- Job: one of two rods that hold the cast legs of a floor-standing hand shear at their distance, low down, against both push and pull.
- Measured from the rod's middle, each leg has a flat seat, 40 across, at 616 mm on its inner side and another at 638 on its outer side. The hole between them is 21 in diameter.
- The legs have to be shifted a little along the rod until they line up with the table's seats, and then fixed there.
- Load: a pull on the shear's handle can push one foot along the rods with 350 N, 140 below them. At worst the leg hinges at the table, 434 above the rods.
- Dry, unheated workshop, with sheet offcuts knocking against it.
- 600 a year.

A rod with a nut on each side of each leg holds distance in both directions, and the same nuts set it.

The pair carries 350 x 574 / 434 = 460 N. Even on one rod that is 460 / 225 = 2 MPa in the core of an M20 thread, so mild steel is ample. Under push, a 25 mm bar 1232 long between the legs buckles only at about 26 kN.

The rod is bright bar, turned down to 20 at both ends and threaded M20, which passes the 21 holes. It is 1322 long: an 18 mm nut on the outer seat ends at 656 and leaves 5 of thread showing. The thread runs 82 in from each end, which is 19 past the inner nut. That nut can therefore be backed off while the legs are lined up with the table. Paint keeps rust off the bar.

CAD program (OpenSCAD, mm):

```openscad
// Tie rod.

$fn = 96;

TIE_D = 25;
TIE_L = 1322;
TIE_THREAD = 20;
TIE_THREAD_L = 88;

// Radius and place of each corner, from the bar to the thread's chamfer.
function tie_rod_end() =
    let (r = TIE_THREAD / 2, end = TIE_L / 2)
    [[TIE_D / 2, end - TIE_THREAD_L - 2.5], [r, end - TIE_THREAD_L], [r, end - 2], [r - 2, end]];

module tie_rod() {
    upper = tie_rod_end();
    lower = [for (i = [len(upper) - 1 : -1 : 0]) [upper[i][0], -upper[i][1]]];
    rotate_extrude()
        polygon(concat([[0, -TIE_L / 2]], lower, upper, [[0, TIE_L / 2]]));
}

tie_rod();
```
